- Lies between a ball nut's flange and the foot of a lifting ram, and lets the nut shift sideways, so that the screw takes no side load.
- Datum: the screw's axis.
- Nut: flange 80 mm across, cut to 62 mm between two flats; body 50 mm, rising through a 52 mm bore in the aluminium foot.
- Six screws with 8 mm shoulders pass at a radius of 32.5 mm, at 0, 45, 135, 180, 225 and 315°. The shoulders are 16 mm long; nut flange and steel washers take 13.6 mm of that.
- The nut must float 0.5 mm each way.
- Load up to 6.6 kN, always pressing; movements are small and slow.
- Grease present, 5 to 40 °C.
- 50 a year.

The joint slides by tenths of a millimetre under full load, and it must not stick. PTFE slides easily from rest and does not mind grease.

The bearing area is the flange between its flats, less the bore and the six holes: about 1,900 mm². At 6.6 kN that is 3.5 N/mm², modest for a thin, trapped sheet.

I make it 2 mm thick. With 13.6 mm of flange and steel washers, it leaves 0.4 mm free under the 16 mm shoulders, so the screws hold the nut without clamping it. The outside is a plain 80 mm circle, which needs no alignment with the flats. The 52 mm bore matches the foot. The 9 mm holes give the 8 mm shoulders their 0.5 mm of float each way. A flat shape like this is simply cut from sheet by water jet. It must not go on a laser: PTFE burnt by the beam gives off toxic fumes, hydrogen fluoride among them.

The part in build123d (millimetres):

```python
"""Slide washer. Between the nut's flange and the ram's foot: 3.5 N/mm2 with the payload."""

import math
from build123d import *

CLEAR = {3: 3.4, 4: 4.5, 5: 5.5, 6: 6.6, 8: 9, 10: 11, 12: 13.5}
NUT_D = 50
NUT_FLANGE = 80
NUT_ROOM = 2
SLIDE_WASHER_T = 2
NUT_BOLTS = [(32.5 * math.cos(math.radians(a)), 32.5 * math.sin(math.radians(a))) for a in (0, 45, 135, 180, 225, 315)]


def holes(diameter, places, depth=None):
    with Locations(*places):
        Hole(diameter / 2, depth)


with BuildPart() as washer:
    with BuildSketch():
        Circle(NUT_FLANGE / 2)
    extrude(amount=SLIDE_WASHER_T)
    Hole((NUT_D + NUT_ROOM) / 2)
    holes(CLEAR[8], NUT_BOLTS)

result = washer.part
```
